- Left half of a toy puppy's hard body. It carries drive, legs, neck and tail, and closes on the right half at x = 0.
- Datum: crank axis; (y rearward, z up), x to the left, mm.
- Crank hub Ø6.2 turns at (0, 0). Fixed pins: Ø3 at (-15.5, -6), Ø4 at (75, -8), Ø3 × 26 at (0, 40) and (-13.5, 34).
- Tail shaft Ø5 through (86, 13), leaning back 10°, on x = 0.
- Gearbox ears, outer face x = 3.1, at (21, -18) and (30, 22).
- Main board 56.8 × 32 × 1.6, middle y 65, underside z -18. Button stack 23.8 square, y -24.3 to -19.9, middle z 10.
- Speaker Ø27 at (59, 7.5), microphone Ø6 at (9, 19).
- Belly plate under z -26: upright screw at x 12, y 44.5; hook at x 11, y 85.
- Neck lever 18 wide, middle x 0, leaves through the top. Floor open over the port board, 32.6 × 14.6, middle x 0, y 33, and for finger and thumb to reach the cell's plug, x to 10, y 50 to 76. Touch pad's lead enters the back at x 0, just ahead of y 42.
- Cranks, links and the rear leg's hub run from x 30.3, the legs themselves from x 35.
- Held paw: 52 N on the Ø4 pin, at x 39. The pin runs on through the right half.
- 100,000 a year.

Nearly every bore runs along x, so I mould the shell in ABS and open the mould that way. Only the upright belly screw needs a side core. Windows for neck, button, belly hook and leads lie at the rim, and their edges lean 4 degrees so that core and cavity shut on each other.

The wall is 1.2 mm and the outside stands at x = 30, just clear of the links. The Ø4 pin's seat is 5.2 mm long, about 4.2 between its lead-ins. The load hangs outside it, and the two halves' seats are 54.8 mm apart, so it takes 52 × 66.4 / 54.8 = 63 N: 63 / (4 × 4.2) = 4 MPa. The front pin's boss stands out to x = 34.8, so the pin is held right beside the leg.

Five screw bosses carry 5 mm spigots that locate the right half; two of them also clamp the gearbox ears. The tail shaft lies on the split, so each half forms half its bearing. The main board slides into 8 mm rails with flared mouths. Speaker and microphone sit in rings behind sound holes.

The part in build123d (millimetres):

```python
"""Left body shell, drawn in side view: x runs rearward, y up from the floor under the paws, and z to the puppy's left.

The crank axis, the brief's datum, is at x = 0, y = 63 here. X, Y and Z in the names below are the brief's axes, but heights
count from the floor, 63 more than in the brief.
"""

import math
from functools import cache
from build123d import *

CRANK, GUIDE, HIP, NECK = (0, 63), (-15.5, 57), (75, 55), (0, 103)
HEAD_STOP = (-13.5, 97)
TAIL_AT = (86, 76)
TAIL_LEAN = 10
FLOOR_X = 3.1
DRAFT, LEAST, WALL, RIB, LEAD = 1, 0.7, 1.2, 1.1, 0.5  # LEAST: the draft of ribs, bores and bosses; LEAD: lead-in chamfers
CORNER, ROOT = 0.6, 0.4  # radii of the inside corners: between walls, and at the roots of ribs and bosses
SHUT_OFF = 4  # degrees: a window's edges lean so far, because the mould's halves shut on each other there
PILOT, CLEAR = 1.75, 2.5  # holes for the 2.2 tapping screws
BODY = ((-8, 47, 10), (85, 49, 12), (91, 87, 6), (-11, 87, 6), (-12.7, 57, 7))
BODY_HALF, BODY_EDGE, BODY_FLOOR, BODY_TOP = 30, 4, 37, 93
TURRET = ((-21, 61, 5), (21, 78, 8), (21, 103, 8), (-14, 103, 8), (-21, 86, 5))
TURRET_HALF, TURRET_EDGE = 14.5, 2.5
EAR_SCREWS, PLAIN_SCREWS, TURRET_SCREW = ((21, 45), (30, 85)), ((75, 85), (85, 56)), (21.3, 104)  # the first two also clamp the gearbox
BOSS_D, SPIGOT_D, WELL_D = 7.6, 5, 5.2
SPEAKER_AT = (59, 70.5)
SPEAKER_D = 27
MIC_AT = (9, 82)
MIC_D = 6
PAD_L = 24
BACK_PAD_Y = 54
CRANK_HUB = 6.2
LEG_X = 35
CROSS_PIN = {"fore": 3, "hind": 4}
PLAY, SNUG = 0.3, 0.15  # on the diameter: of the moulded bearings, and of what runs on a ground pin
RUB_Z, GUARD_Y, GUARD_Z = (44, 72), (14, 42), (55, 76)  # ribs on the shell: behind the foreleg, and along the side link
POST_HALF = 9
NECK_PIN = 3
NECK_PIN_L = 26
TAIL_SHAFT = 5
TAIL_SHELF = -7.8
BUTTON_Z = 73
CARRIER = 20
FLANGE = 23.8
FLANGE_Y = -24.3
BUTTON_BOARD_Y = -21.1
SCREW_ROW, BELLY_SCREW_X = 44.5, 12
HATCH = (-10, 10, 50, 76)  # over the cell: finger and thumb reach its plug through here
HOOK_X = 11
HOOK_W = 6
HOOK_Y = 85
PORT_Y = 33
MAIN_BOARD, MAIN_Y, MAIN_Z, RAIL_L = (56.8, 32, 1.6), 65, 45, 8
BUTTON_BOARD = (23.8, 23.8, 1.2)


def band(wheels, grow=0):
    """The face inside a band laid round circles (x, y, radius)."""
    wheels = [(Vector(x, y), r + grow) for x, y, r in wheels]
    pairs = list(zip(wheels, wheels[1:] + wheels[:1]))
    turns = [math.atan2((q - p).Y, (q - p).X) - math.acos((r - s) / (q - p).length) for (p, r), (q, s) in pairs]
    edges = []
    for k, ((p, r), (q, s)) in enumerate(pairs):
        wrap = (turns[k] - turns[k - 1]) % math.tau
        ways = [Vector(math.cos(a), math.sin(a)) for a in (turns[k] - wrap, turns[k] - wrap / 2, turns[k])]
        edges += [Edge.make_three_point_arc(*(p + way * r for way in ways)), Edge.make_line(p + ways[2] * r, q + ways[2] * s)]
    return Face(Wire(edges))


def oblong(x0, x1, y0, y1, r=0.4):
    """The four corner circles of a rounded rectangle."""
    return (x0 + r, y0 + r, r), (x1 - r, y0 + r, r), (x1 - r, y1 - r, r), (x0 + r, y1 - r, r)


def prism(wheels, z0, z1, draft=DRAFT, grow=0):
    """An outline at z0, drawn to z1. It narrows on the way, or widens if the draft is negative."""
    high = abs(z1 - z0)
    if draft < 0:
        return prism(wheels, z1, z0, -draft, grow - high * math.tan(math.radians(draft)))
    face = band(wheels, grow)
    solid = Solid.extrude_taper(face, (0, 0, high), draft) if draft else Solid.extrude(face, (0, 0, high))
    return Pos(0, 0, z0) * (solid if z1 > z0 else solid.mirror(Plane.XY))


def peg(at, d, z0, z1, draft=0):
    """A round boss or hole that is d across at z0, with draft as for a prism."""
    high, base = abs(z1 - z0), Plane((at[0], at[1], z0), x_dir=(1, 0, 0), z_dir=(0, 0, z1 - z0))
    if not draft:
        return Solid.make_cylinder(d / 2, high, base)
    return Solid.make_cone(d / 2, d / 2 - high * math.tan(math.radians(draft)), high, base)


def pilot(at, mouth, end):
    return peg(at, PILOT, mouth, end, LEAST)


def cut(*solids):
    for solid in solids:
        add(solid, mode=Mode.SUBTRACT)


def rooted(builder, solid, r=ROOT, between=(-200, 200)):
    """A wall, rib or boss, with a fillet where it meets what is there, between two heights."""
    add(solid)
    fillet(builder.edges(Select.NEW).filter_by_position(Axis.Z, *between, inclusive=(False, False)), r)


def lead_in(at, d, z, way, size=LEAD):
    """The chamfer at the mouth of a hole that runs from z the given way."""
    return peg(at, d + 2 * size, z, z + way * size, 45)


def polar(r, degrees):
    return Vector(r * math.cos(math.radians(degrees)), r * math.sin(math.radians(degrees)))


def side_view(at=(0, 0), x=0, turn=0, side=1):
    """The place of a piece that is drawn in side view; side -1 turns it over, to face the right."""
    return Plane.YZ.location * Pos(at[0], at[1], x) * Rot(0, 0, turn) * Rot(0 if side > 0 else 180, 0, 0)


O = (0, 0)
TAIL_PLACE = Pos(0, *TAIL_AT) * Rot(-TAIL_LEAN, 0, 0)


def span(x0=-200, x1=200, y0=-200, y1=200, z0=-200, z1=250):
    """The room between planes."""
    return Solid.make_box(x1 - x0, y1 - y0, z1 - z0, Plane((x0, y0, z0)))


def tub(wheels, half, edge, inset):
    with BuildPart() as form:
        add(prism(wheels, 0, half - inset, grow=-inset))
        fillet(form.edges().group_by(Axis.Z)[-1], edge - inset)
    return form.part


@cache
def shell_form(inset):
    with BuildPart() as form:
        add(tub(BODY, BODY_HALF, BODY_EDGE, inset))
        rooted(form, tub(TURRET, TURRET_HALF, TURRET_EDGE, inset), CORNER + inset, (1, BODY_HALF))
    return form.part


def screw_well(at, half, side, face):
    """Cored from outside: for the screw's head on the right, against sink marks on the left."""
    return peg(at, WELL_D, 9 if side > 0 else face + 2.7, half + 1, -DRAFT)


def screw_seat(at, half, side, face, across):
    """In a boss. The left one has a spigot that reaches across into the right one's socket."""
    cut(screw_well(at, half, side, face))
    if side > 0:
        add(peg(at, SPIGOT_D, face, -across - 1 + LEAD, LEAST))
        add(peg(at, SPIGOT_D - 0.2, -across - 1 + LEAD, -across - 1, 45))
        cut(pilot(at, -across - 1, 7.6 - across))
    else:
        cut(peg(at, SPIGOT_D + 0.2, face, face + 1.2), lead_in(at, SPIGOT_D + 0.2, face, 1), peg(at, CLEAR, face, face + 3))


def shell_screws(side):
    """Each as its place, the half width of the shell there, and the height of its boss's face."""
    return [*((at, BODY_HALF, FLOOR_X if side > 0 and at in EAR_SCREWS else 0) for at in EAR_SCREWS + PLAIN_SCREWS),
            (TURRET_SCREW, TURRET_HALF, 0)]


def belly_pilot():
    """In side view, the upright hole for a screw of the belly plate."""
    return side_view().inverse() * peg((BELLY_SCREW_X, SCREW_ROW), PILOT, BODY_FLOOR - 30, BODY_FLOOR + 6.5)


def belly_boss_well():
    """It cores that screw's boss from outside."""
    return prism(oblong(SCREW_ROW - 1, SCREW_ROW + 1, BODY_FLOOR + 2.4, BODY_FLOOR + 6.7, 0.6), BELLY_SCREW_X + 4, BODY_HALF + 1, -LEAST)


def shell_windows():
    """For the neck, the button, the port board, the cell's plug, the belly plate's hooks and the touch pad's lead.
    Each widens toward the rim."""
    button, lead = CARRIER / 2 + 0.25, BACK_PAD_Y - PAD_L / 2
    return [prism(outline, high, 0, -SHUT_OFF) for outline, high in (
        (oblong(NECK[0] - 10.3, NECK[0] + 8.8, NECK[1] + 5, NECK[1] + 10), POST_HALF + 0.5),
        (oblong(FLANGE_Y - 4, FLANGE_Y, BUTTON_Z - button, BUTTON_Z + button), button + 0.1),
        (oblong(PORT_Y - 7, PORT_Y + 7.3, BODY_FLOOR - 2, BODY_FLOOR + 3), 17),
        (oblong(*HATCH[2:], BODY_FLOOR - 2, BODY_FLOOR + 3), -HATCH[0]),
        (oblong(HATCH[3] - 0.5, HOOK_Y, BODY_FLOOR - 1, BODY_FLOOR + 2), HOOK_X + HOOK_W / 2 + 0.6),
        (oblong(lead - 6, lead, BODY_TOP - 3, BODY_TOP + 2), 1.5))]


@cache
def body_shell(side):
    inside, turret = BODY_HALF - WALL, TURRET_HALF - WALL
    sunk, core = BODY_HALF - WALL / 2, shell_form(WALL / 2)  # ribs and bosses end in the middle of the wall
    tail = side_view().inverse() * TAIL_PLACE
    shelf = [Vector(TAIL_AT) + polar(TAIL_SHELF, 90 - TAIL_LEAN) + polar(reach, -TAIL_LEAN) for reach in (-5, 14)]
    board_y = MAIN_Y - MAIN_BOARD[1] / 2 - 0.2, MAIN_Y + MAIN_BOARD[1] / 2 + 0.2
    slot = oblong(*board_y, MAIN_Z - 0.1, MAIN_Z + MAIN_BOARD[2] + 0.1, 0.2)
    groove = FLANGE_Y - 0.15, BUTTON_BOARD_Y + BUTTON_BOARD[2] + 0.15
    stack = BUTTON_Z - FLANGE / 2 - 0.2, BUTTON_Z + FLANGE / 2 + 0.2
    with BuildPart() as shell:
        add(shell_form(0))
        # ribs: the foreleg leans on one when it is pushed sideways, and two keep the wadding off the side link
        rooted(shell, prism(oblong(GUIDE[0] + 0.3, GUIDE[0] + 1.5, *RUB_Z), LEG_X - 0.2, inside - 1, -LEAST))
        for z in GUARD_Z:
            rooted(shell, prism(oblong(*GUARD_Y, z - RIB / 2, z + RIB / 2), LEG_X - 0.2, sunk, -LEAST))
        cut(shell_form(WALL))
        for at, half, face in shell_screws(side):
            rooted(shell, peg(at, BOSS_D, face, half - WALL / 2, -DRAFT), CORNER)
        # boss for the belly plate
        boss = oblong(SCREW_ROW - 2.3, SCREW_ROW + 2.3, BODY_FLOOR - 1, BODY_FLOOR + 8, 1)
        rooted(shell, prism(boss, BELLY_SCREW_X - 3, sunk, -LEAST) & core)
        # bearing of the crank, seats of the cross pins, the neck pin and the head's stop pin
        rooted(shell, peg(CRANK, CRANK_HUB + 3.4, inside - 1.7, sunk))
        cut(peg(CRANK, CRANK_HUB + PLAY, inside - 2, BODY_HALF), lead_in(CRANK, CRANK_HUB + PLAY, BODY_HALF, -1, 0.3))
        add(peg(GUIDE, 6.4, LEG_X - 0.2, inside - 2))
        rooted(shell, peg(HIP, 7, inside - 4, sunk, -DRAFT))
        for at, d, first, last in ((GUIDE, CROSS_PIN["fore"] + SNUG, inside - 2, LEG_X - 0.2), (HIP, CROSS_PIN["hind"] + SNUG, inside - 4, BODY_HALF)):
            cut(peg(at, d, first - 1, LEG_X), lead_in(at, d, first, 1), lead_in(at, d, last, -1))
        for at in (NECK, HEAD_STOP):
            rooted(shell, peg(at, 6.4, POST_HALF + 0.2, turret + WALL / 2, -DRAFT))
            cut(peg(at, NECK_PIN + 0.1, POST_HALF, NECK_PIN_L / 2 + 0.2), lead_in(at, NECK_PIN + 0.1, POST_HALF + 0.2, 1))
        # channel for the button and its board, and rails with flared mouths for the main board
        add(prism(oblong(FLANGE_Y - 1, BUTTON_BOARD_Y + BUTTON_BOARD[2] + 1.5, stack[0] - RIB, stack[1] + RIB), 10.4, TURRET_HALF, 0) & core)
        cut(span(*groove, *stack, 0, FLANGE / 2 + 0.2), prism(oblong(*groove, *stack, 0.2), 10.7, 10.3, -45))
        for y0, y1 in ((SCREW_ROW + 2, board_y[0] + 1.3), (board_y[1] - 1.3, board_y[1] + 1.6)):
            add(prism(oblong(y0, y1, MAIN_Z - 1.8, MAIN_Z + MAIN_BOARD[2] + 1.8), inside - RAIL_L, inside, -LEAST))
        cut(prism(slot, inside, inside - RAIL_L, -LEAST), prism(slot, inside - RAIL_L + 1.8, inside - RAIL_L - 0.2, -33))
        # bearings of the tail lever, in a shelf and in the back
        rooted(shell, prism([(*tuple(end)[:2], 0.65) for end in shelf], 0, sunk, -LEAST) & core, between=(1, BODY_HALF))
        cut(tail * peg(O, TAIL_SHAFT + PLAY, -12, 22))
        cut(belly_boss_well())
        cut(belly_pilot())
        cut(*shell_windows())
        for at, half, face in shell_screws(side):
            screw_seat(at, half, side, face, 0)
        if side > 0:  # seats and sound holes of speaker and microphone
            for at, d in ((SPEAKER_AT, SPEAKER_D), (MIC_AT, MIC_D)):
                rooted(shell, peg(at, d + 2.5, inside - 2.5, sunk))
                cut(peg(at, d + 0.2, inside - 3, inside), lead_in(at, d + 0.2, inside - 2.5, 1, 0.3))
            with Locations((*SPEAKER_AT, BODY_HALF)):
                with PolarLocations(4.5, 6):
                    Hole(1.25, WALL)
                with PolarLocations(9, 12):
                    Hole(1.25, WALL)
            with Locations((*MIC_AT, BODY_HALF)):
                Hole(1, WALL)
    return shell.part


result = body_shell(1)
```
